The upper die of a 2 t hand press hangs from an aluminium crosshead by a holder that must keep it on the ram's axis and pass 19.6 kN upward. The crosshead's underside has a centring recess 24 mm across and 2.3 mm deep, with an 11 mm hole above it for an M10 x 35 screw, whose head sits 12 mm above that underside in an 18 mm counterbore; 17 mm below that underside lies the top face of the die body, 44 mm across, with a register bore of 38 mm, 2.3 mm deep, and under it an M36 x 1.5 thread to a depth of 14.5 mm. Inside the die, a sprung ejector with a 13 mm stem must be stopped 25 mm below the crosshead, where its 18 mm spring also bears with up to 126 N, and a stuck cell must be removable with the die on the bench; columns leave a radius of 46 mm, electrolyte and ethanol reach it, and 300 are needed a year.

Pressing loads only flat faces. The die body bears on the holder's 43 mm shoulder with 19,600 N / 282 mm² = 70 MPa, which 304 carries, and a 59.5 mm flange spreads the force on the aluminium to about 9 MPa. The threads hold little more than the die's weight and the ejector's spring.

Threads centre poorly, so plain diameters do it: a 23.96 mm spigot in the crosshead and a 37.96 mm register in the die, each with 0.04 mm play. Both are 2 mm long in recesses of 2.3 mm, so the flat faces always meet first.

The M36 x 1.5 shank reaches 12 mm into the die. A 22 mm pocket in its end, 4 mm deep, takes the ejector's spring, and its roof stops the stem. An M10 thread runs right through the holder. It takes the screw from the crosshead, and on the bench the same screw can be driven down against the ejector to push out a stuck cell. The part is turned throughout.

The part in CadQuery (millimetres):

```python
"""Upper holder. Its spigot centres it in the crosshead, and the register above its thread centres the die.

z = 0 is the shoulder on the die's top face, 17 mm below the crosshead's underside, and z points up.
HEAD_TOP, HEAD_Z, HOLDER_CONE_Z and HOLDER_Z are heights above the bench.
"""

import cadquery as cq

RUNNING = 0.04  # play, on the diameter
EDGE = 0.5  # chamfer
FINE_EDGE = 0.3
MOUTH = 2 * FINE_EDGE  # a tapped or reamed hole is countersunk this much over its size
FINE_PITCH = 1.5
RUN_OUT = {0.75: 1, 1: 1.5, 1.5: 2.5, 2: 4}  # by pitch: length of the groove in which a thread ends
UNDER_ROOT = {0.75: 0.6, 1: 0.8, 1.5: 1.15, 2: 1.5}  # by pitch: depth of that groove, and the chamfer at the tip
HEAD_T = 22
HEAD_TOP = 290
HEAD_Z = HEAD_TOP - HEAD_T
HOLDER_SCREW_M = 10
FLANGE_D = 59.5
SPIGOT_D = 24
SPIGOT_H = 2
HOLDER_CONE_Z = 258
HOLDER_NECK_D = 43
HOLDER_Z = 251
HOLDER_M = 36
HOLDER_SHANK = 12
HOLDER_POCKET = 4
REGISTER_D = 38
EJECTOR_ROOM_D = 22


height, spigot, register = HEAD_Z - HOLDER_Z, SPIGOT_D - RUNNING, REGISTER_D - RUNNING
top = height + SPIGOT_H
under_root, run_out = UNDER_ROOT[FINE_PITCH], RUN_OUT[FINE_PITCH]

# The half section of the turned shape, from corners (radius, z)
corners = [
    (0, -HOLDER_SHANK),
    # Thread, with its chamfered tip and the groove in which it ends at its shoulder
    (HOLDER_M / 2 - under_root, -HOLDER_SHANK),
    (HOLDER_M / 2, -HOLDER_SHANK + under_root),
    (HOLDER_M / 2, -SPIGOT_H - run_out),
    (HOLDER_M / 2 - under_root, -SPIGOT_H - run_out),
    (HOLDER_M / 2 - under_root, -SPIGOT_H),
    # Register
    (register / 2 - FINE_EDGE, -SPIGOT_H),
    (register / 2, -SPIGOT_H + FINE_EDGE),
    (register / 2, 0),
    # Neck and flange
    (HOLDER_NECK_D / 2, 0),
    (FLANGE_D / 2, HOLDER_CONE_Z - HOLDER_Z),
    (FLANGE_D / 2, height - EDGE),
    (FLANGE_D / 2 - EDGE, height),
    # Spigot
    (spigot / 2, height),
    (spigot / 2, top - EDGE),
    (spigot / 2 - EDGE, top),
    (0, top),
]

holder = cq.Workplane("XZ").polyline(corners).close().revolve(360, (0, 0, 0), (0, 1, 0))
holder = holder.faces("<Z").workplane(origin=(0, 0, 0)).hole(EJECTOR_ROOM_D, HOLDER_POCKET)
# Tapped right through: with the die taken down, its own screw drives the ejector against a stuck cell
holder = holder.faces(">Z").workplane(origin=(0, 0, 0)).cskHole(HOLDER_SCREW_M, HOLDER_SCREW_M + MOUTH, 90)

result = holder
```
